A pool cleaner carries its ballast in round blind pockets in an ASA body, and this part closes one of them for good. The pocket is 27.2 mm across at its mouth, 13.75 mm deep and narrows by 0.6° a side. It opens in a flat round face 31 mm across. A plated steel slug, 26 mm across and 9.4 mm long, lies at the bottom and has to stay dry and not rattle under 1.5 m of chlorinated water, in full sun. The outside should look smooth and rounded. With two pockets to a cleaner, 80,000 are needed a year.

The joint decides the material: ASA on an ASA body can be welded with solvent cement, which seals without a gasket. The cap is injection-moulded and parted at the rim of its dome.

A spigot 4 mm long enters the pocket with the same 0.6° taper and 0.02 mm a side, close enough for the cement. Its end stops 0.35 mm above a slug on the pocket's bare floor, so the slug never holds the cap off its face. But the cap alone wouldn't keep the slug from rattling: it would be loose by that 0.35 mm endways and, in a pocket 26.9 mm across at the bottom, by 0.9 mm sideways. So a 0.05 ml drop of epoxy on the pocket's floor holds the slug. Pressed out under it, the drop is 0.1 mm thick and leaves 0.25 mm to the spigot. It has to set before the cap goes on and the body is turned for the other pocket. The spigot's wall is 1.3 mm.

Water at 1.5 m presses on the 27 mm opening with 15 kPa x 581 mm² = 9 N, which pushes the cap home. A dome 6 mm high with a 2 mm wall carries that easily and gives the rounded outside.

CAD program (CadQuery, mm):

```python
"""Pod cap."""

import math
import cadquery as cq

DRAFT = math.tan(math.radians(0.6))
POD_R = 15.5
POD_BORE_R = 13.6
CAP_RISE = 6
CAP_WALL, CAP_SPIGOT, CAP_SPIGOT_WALL = 2, 4, 1.3  # the spigot stops short of the slug, which epoxy holds to the pocket's floor
CEMENT_GAP = 0.02  # a side: the tapered seats go together line to line, as solvent cement wants


def dome_middle(top, end):
    """The point halfway along an arc that leaves the axis level at height top and runs to end."""
    x, drop = end[0], top - end[1]
    radius = (x**2 + drop**2) / (2 * drop)
    half = math.asin(x / radius) / 2
    return radius * math.sin(half), top - radius * (1 - math.cos(half))


def make_pod_cap():
    spigot = POD_BORE_R - CEMENT_GAP
    dome_end = (POD_R - 0.8, 0.9)
    inside_top = CAP_RISE - CAP_WALL
    inside_end = (spigot - CAP_SPIGOT_WALL - 0.2, 0.3)
    return (
        cq.Workplane("XZ")
        .moveTo(0, CAP_RISE)
        .threePointArc(dome_middle(CAP_RISE, dome_end), dome_end)
        .lineTo(POD_R - 0.6, 0)
        .lineTo(spigot, 0)
        .lineTo(spigot - CAP_SPIGOT * DRAFT, 0.5 - CAP_SPIGOT)
        .lineTo(spigot - 0.3, -CAP_SPIGOT)
        .lineTo(spigot - CAP_SPIGOT_WALL, -CAP_SPIGOT)
        .lineTo(*inside_end)
        .threePointArc(dome_middle(inside_top, inside_end), (0, inside_top))
        .close()
        .revolve(360, (0, 0), (0, 1))
        # the inside corner, where the dome meets the spigot
        .edges(cq.selectors.RadiusNthSelector(0))
        .fillet(1)
    )


result = make_pod_cap()
```
